Inside the cover of an air actuator, a 20 mm polished steel shaft slides 20 mm up and down. The cover's own bore is 20.6 mm, also steel, and the two must never touch. We want a bearing between them.

There is a groove for it in the bore: 23.2 mm across and 8.3 mm long, closed on both sides by the 20.6 mm bore. The cover is one piece, so the bearing has to get in through that bore.

The space is greased and dry of product, but can warm from 20 to 100 °C while the line below is steamed. The shaft must stay free then. Side loads are small, as the spring and the air push along the axis. Quantity: 1,000 a year.

The closed groove rules out a stiff ring. This one is slit and made of acetal, which bends easily and slides well on greased steel. It is wound in through the 20.6 mm bore with its ends past each other, then springs out into the groove.

It is 23.2 mm outside with a 1.5 mm wall, so its bore is 20.2 mm: 0.1 mm a side round the shaft, and 0.2 mm a side proud of the steel. The shaft touches plastic first.

Warming by 80 K lengthens the ring's 68 mm circumference by 68 x 0.00011 x 80 = 0.6 mm. The 2 mm slit takes that up, so the ring doesn't close on the shaft. It is 8 mm long, with 0.3 mm to grow in the groove.

It is turned on the end of a rod, slit on the mill and then parted off, so it never has to be held as a loose ring.

CAD program (CadQuery, mm):

```python
"""Shaft guide. A slit ring that springs into its groove and can grow with heat."""

import cadquery as cq

GUIDE_R = 11.6
GUIDE_WALL = 1.5
GUIDE_H = 8
GUIDE_SLIT = 2

guide = (
    cq.Workplane("XY")
    .circle(GUIDE_R)
    .circle(GUIDE_R - GUIDE_WALL)
    .extrude(GUIDE_H)
    .cut(cq.Workplane("XY").box(2 * GUIDE_R, GUIDE_SLIT, GUIDE_H, centered=(False, True, False)))
)

result = guide
```
